Please design the pinion on the shaft of a small brushed motor; it is the first gear of a reduction drive. The shaft is plain, 2 mm across, and ends 9 mm from the motor's front face. A bearing boss takes up the first 1.6 mm.

The pinion drives a 35-tooth acetal crown gear at 3.5 to 1, module 0.5, 20 degree pressure angle. The crown's axis crosses the shaft's at right angles, 15.3 mm from the motor's face, and its teeth lie between 8.6 and 9.55 mm from that axis. The crown's tooth tips come within 2.15 mm of the shaft's centre, and the floor between its teeth within 3.25 mm.

Speed is up to 12,500 rpm, and stall torque 3.6 mN m. It runs greased inside a housing. We need 20,000 a year.

Ten teeth follow from the ratio. So few would be undercut at the root, so I shift the profile outward by 0.3 of the module. The tip radius is 3.1 mm, which clears the crown's floor by 0.15 mm.

The load is small: 3.6 mN m at 2.5 mm radius is 1.4 N. Moulded acetal carries that easily and runs quietly against another plastic gear. The crown's teeth lie 5.75 to 6.7 mm from the motor's face, so a 4 mm pinion placed from 4.5 to 8.5 mm covers them with room for error in pressing.

The shaft has no flat, so the grip must come from the fit. The bore is 1.96 mm nominal and is held between 1.915 and 1.98 mm; even the widest is 0.02 mm tight. About 1 mm of wall remains under the tooth roots. A lead-in at one end starts the shaft straight.

The part in build123d (millimetres):

```python
"""Motor pinion. z = 0 is the end toward the motor, 4.5 mm from the motor's face, and has the lead-in."""

import math
from functools import cache
from build123d import *

DRAFT = 1
MODULE, PRESSURE_ANGLE = 0.5, 20
PINION_TEETH, PINION_SHIFT, PINION_TIP_R, PINION_THINNING = 10, 0.3, 3.1, 0.05
PINION_L = 4
PINION_BORE = 1.96
UP = (Align.CENTER, Align.CENTER, Align.MIN)


def lean(height, draft=DRAFT):
    return abs(height) * math.tan(math.radians(draft))


def boss(d, start, end, at=((0, 0),), draft=DRAFT, mode=Mode.ADD):
    """Round bosses or holes along z: d across at start, and narrowing toward end."""
    radii = [d / 2, d / 2 - lean(end - start, draft)][:: 1 if end > start else -1]
    with Locations(*[(x, y, min(start, end)) for x, y in at]):
        if draft:
            Cone(*radii, abs(end - start), align=UP, mode=mode)
        else:
            Cylinder(d / 2, abs(end - start), align=UP, mode=mode)


def half_tooth(q, teeth, shift, thinning, module=MODULE):
    """Half the angle that an involute tooth spans at radius q."""
    angle, r = math.radians(PRESSURE_ANGLE), module * teeth / 2
    involute = lambda a: math.tan(a) - a
    thick = module * (math.pi / 2 + 2 * shift * math.tan(angle)) - thinning
    return thick / (2 * r) + involute(angle) - involute(math.acos(min(r * math.cos(angle) / q, 1)))


@cache
def spur_outline(teeth, shift, tip_r, thinning, module=MODULE):
    """Involute teeth, one of them on the x axis."""
    r = module * teeth / 2
    base, root = r * math.cos(math.radians(PRESSURE_ANGLE)), r - module * (1.25 - shift)
    half = lambda q: half_tooth(q, teeth, shift, thinning, module)
    radii = [base, base + 0.4 * (tip_r - base), tip_r]
    with BuildSketch() as outline:
        with BuildLine():
            for k in range(teeth):
                at = lambda q, hand, n=k: (q * math.cos(2 * math.pi * n / teeth + hand * half(q)), q * math.sin(2 * math.pi * n / teeth + hand * half(q)))
                Line(at(root, -1), at(base, -1))
                ThreePointArc(*[at(q, -1) for q in radii])
                Line(at(tip_r, -1), at(tip_r, 1))
                ThreePointArc(*[at(q, 1) for q in radii[::-1]])
                Polyline(at(base, 1), at(root, 1), at(root, -1, k + 1))
        make_face()
    return outline.sketch


def pinion_outline():
    return spur_outline(PINION_TEETH, PINION_SHIFT, PINION_TIP_R, PINION_THINNING)


def gear_bore(d, length):
    """A bore with a lead-in at its lower end."""
    boss(d, 0, length, draft=0, mode=Mode.SUBTRACT)
    boss(d + 0.6, 0, 0.3, draft=45, mode=Mode.SUBTRACT)


with BuildPart() as pinion:
    extrude(pinion_outline(), PINION_L)
    gear_bore(PINION_BORE, PINION_L)

result = pinion.part
```
